Background: a servo's second reduction wheel has to turn around a fixed plastic hood that covers the motor pinion, and carry its own pinion well above its teeth. Heights are from the servo's underside.

Requirements:
- Driven by a bronze pinion of 12 teeth, module 0.3, 20 degrees, shift +0.4, 9.2 mm away, teeth from 24.1 to 26.2. Reduction about 4.1 to 1.
- The hood is on this wheel's axis: 7.1 mm across at 24.6, ending at 28.4.
- The carried pinion has a 3.03 mm h7 spigot from a shoulder at 30.6 down to 28.4, where it takes the thrust.
- Another wheel turns below, its top at 24.1. A 6.9 mm pinion turns 9.2 mm away from 26.2 up, and a wheel passes overhead at 31.1.
- 0.135 N m at a stall, 830 rpm.
- 100,000 a year.

The teeth are at the bottom, the pinion is at the top and the hood stands between them, so the wheel becomes a cup. A rim of 49 teeth lies from 24.6 to 25.8, which leaves 0.5 mm to the wheel below and 0.4 mm to the pinion beside it. The hub rises from the rim to the shoulder at 30.6.

The hub is 9.6 mm outside and 7.8 mm inside. That clears the hood by almost 0.4 mm and the neighbouring pinion by 0.95 mm, with a 0.9 mm wall. A 2 mm web closes the cup and gives the press fit its length; the spigot stands 0.2 mm below it.

At a stall the teeth carry 0.135 / 0.00735 = 18 N, about 170 MPa at the root, which drawn brass takes. I turn it from bar, with hub, bore and tip diameter in one holding so that they run true. Then the recess is turned, held on the hub, and the teeth are hobbed.

The part in CadQuery (millimetres):

```python
"""Second wheel. Its tall hub is a cup over the fixed hood."""

import math
import cadquery as cq


class Gear:
    def __init__(self, module, teeth, shift, backlash, z, face):
        self.module, self.teeth, self.shift = module, teeth, shift
        self.backlash, self.z, self.face = backlash, z, face


LEAD_IN = 0.3
PRESSURE_ANGLE = 20
WHEEL_2 = Gear(0.3, 49, -0.23, 0.06, 24.6, 1.2)
PINION_2 = Gear(0.4, 10, 0.4, 0.01, 30.6, 2.7)
SPIGOT_2_D = 3
BREAK = 0.1
HUB_2_D, HUB_2_RECESS_D, HUB_2_WEB = 9.6, 7.8, 2


def top(gear):
    return gear.z + gear.face


def tip_r(gear):
    return gear.module * (gear.teeth / 2 + 1 + gear.shift)


def root_r(gear):
    return gear.module * (gear.teeth / 2 - 1.25 + gear.shift)


def tooth_gaps(gear):
    """The involute gaps of a gear that has a tooth on +x, as solids over its face width."""
    angle, pitch_r = math.radians(PRESSURE_ANGLE), gear.module * gear.teeth / 2
    base_r, root, outer = pitch_r * math.cos(angle), root_r(gear), tip_r(gear) + 0.01
    tooth = gear.module * (math.pi / 2 + 2 * gear.shift * math.tan(angle)) - gear.backlash

    def flank(r, side):
        roll = math.acos(min(base_r / r, 1))
        half = math.pi / gear.teeth - tooth / (2 * pitch_r) - (math.tan(angle) - angle) + (math.tan(roll) - roll)
        return r * math.cos(half), side * r * math.sin(half)

    start = max(base_r, root)
    middle = (start + outer) / 2
    gap = (
        cq.Workplane("XY")
        .moveTo(*flank(root, -1))
        .lineTo(*flank(start, -1))
        .threePointArc(flank(middle, -1), flank(outer, -1))
        .lineTo(outer + gear.module, 0)
        .lineTo(*flank(outer, 1))
        .threePointArc(flank(middle, 1), flank(start, 1))
        .lineTo(*flank(root, 1))
        .close()
        .extrude(gear.face)
        .val()
    )
    return (
        cq.Workplane("XY", origin=(0, 0, gear.z))
        .polarArray(0, 180 / gear.teeth, 360, gear.teeth)
        .eachpoint(lambda loc: gap.moved(loc), True)
    )


hub_r, recess_r, bore_r, web_z = HUB_2_D / 2, HUB_2_RECESS_D / 2, SPIGOT_2_D / 2, PINION_2.z - HUB_2_WEB
wheel = (
    cq.Workplane("XZ")
    .polyline([
        (bore_r, web_z), (recess_r, web_z), (recess_r, WHEEL_2.z), (tip_r(WHEEL_2), WHEEL_2.z), (tip_r(WHEEL_2), top(WHEEL_2)),
        (hub_r, top(WHEEL_2)), (hub_r, PINION_2.z - LEAD_IN), (hub_r - LEAD_IN, PINION_2.z), (bore_r + BREAK, PINION_2.z), (bore_r, PINION_2.z - BREAK),
    ])
    .close()
    .revolve(360, (0, 0, 0), (0, 1, 0))
    .cut(tooth_gaps(WHEEL_2))
)

result = wheel
```
